Holds two signal lights at the nose of a small quadcopter. Datum: axis of the front standoff at the underside of the top plate, y aft, z up.
- The standoff is 6 mm across and runs down from the plate.
- One M2 screw comes down through the plate at y = 6.5 and reaches 3.5 mm below it.
- Two round light boards, 9.5 mm across, face forward. Their centres are at x = ±4.8, z = -4.8, their backs at y = -5.2.
- Three bare wire links, 0.6 mm thick and 7 mm long, join the boards from behind, 1.4 mm apart.
- Supply wires reach the back of the left board at x = -6.8.
- The lights must not swing round. Loads are a few grams and vibration.
- Quantity: 20 a year.

One screw would let the bracket turn, so a sleeve on the standoff stops it. The sleeve is 8.8 mm long with a 6.5 mm bore. An arm 4 mm deep runs back to the screw, where a 6 mm boss has a 3 mm hole for a heat-set M2 insert.

The boards are bonded to a 1.2 mm plate in front. It stops at x = -5.8, which leaves the left board's wire pads open. Behind the links is a pocket of 14.6 x 4.6 mm, 2.5 mm deep. It breaks into the sleeve's bore, so solder joints must be trimmed to stay clear of the standoff, 2.2 mm behind the boards.

Sleeve, arm and plate lie in three directions, which suits sintered PA12 in one piece, built with the sleeve upright.

The model, in build123d:

```python
"""LED bracket. z = 0 under the top plate, on the axis of the front standoff."""

from build123d import *

DOWN = (Align.CENTER, Align.CENTER, Align.MAX)
CUT = Mode.SUBTRACT
INSERT_D = 3
INSERT_BOSS = 6
DECK_Z = 56
POST_Y = 21
POST_D = 6
POST_L = 20.5
TOP_Z = DECK_Z + POST_L
HANGER_Y, HANGER_H = 6.5, 4  # one flush screw hangs the LED bracket under the top plate
PRINT_PLAY = 0.25  # a side
LED_X, LED_Z, LED_Y = 4.8, 71.7, -26.2
LED_BOARD_D = 9.5
SLEEVE_D, SLEEVE_H, LED_PLATE_T, LED_PLATE_D, LED_WINDOW = 8.4, 8.8, 1.2, 9.2, (14.6, 4.6)
LED_NOTCH_X = -5.8
LED_RIB_Y = -4.5
LINK_ROOM = 2.5

face_y, middle = LED_Y + POST_Y, LED_Z - TOP_Z
with BuildPart() as part:
    with BuildSketch(Plane.XZ.offset(-face_y)):
        with Locations((-LED_X, middle), (LED_X, middle)):
            Circle(LED_PLATE_D / 2)
        with Locations((0, middle)):
            Rectangle(2 * LED_X, LED_PLATE_D - LED_PLATE_T)
        with Locations((LED_NOTCH_X, middle)):  # way in for the wires
            Rectangle(LED_PLATE_D, LED_BOARD_D, align=(Align.MAX, Align.CENTER), mode=CUT)
    extrude(amount=-LED_PLATE_T)
    Cylinder(SLEEVE_D / 2, SLEEVE_H, align=DOWN)
    Box(INSERT_BOSS, HANGER_Y, HANGER_H, align=(Align.CENTER, Align.MIN, Align.MAX))
    with Locations((0, LED_RIB_Y, 0)):  # ties the plate to the sleeve
        Box(SLEEVE_D, -LED_RIB_Y, SLEEVE_H, align=(Align.CENTER, Align.MIN, Align.MAX))
    with BuildSketch(Plane.XZ.offset(-face_y)), Locations((0, middle)):  # room for the links and their solder joints
        RectangleRounded(*LED_WINDOW, 1)
    extrude(amount=-LINK_ROOM, mode=CUT)
    with Locations((0, HANGER_Y)):
        Cylinder(INSERT_BOSS / 2, HANGER_H, align=DOWN)
        Hole(INSERT_D / 2)
    Hole(POST_D / 2 + PRINT_PLAY)

result = part.part
```
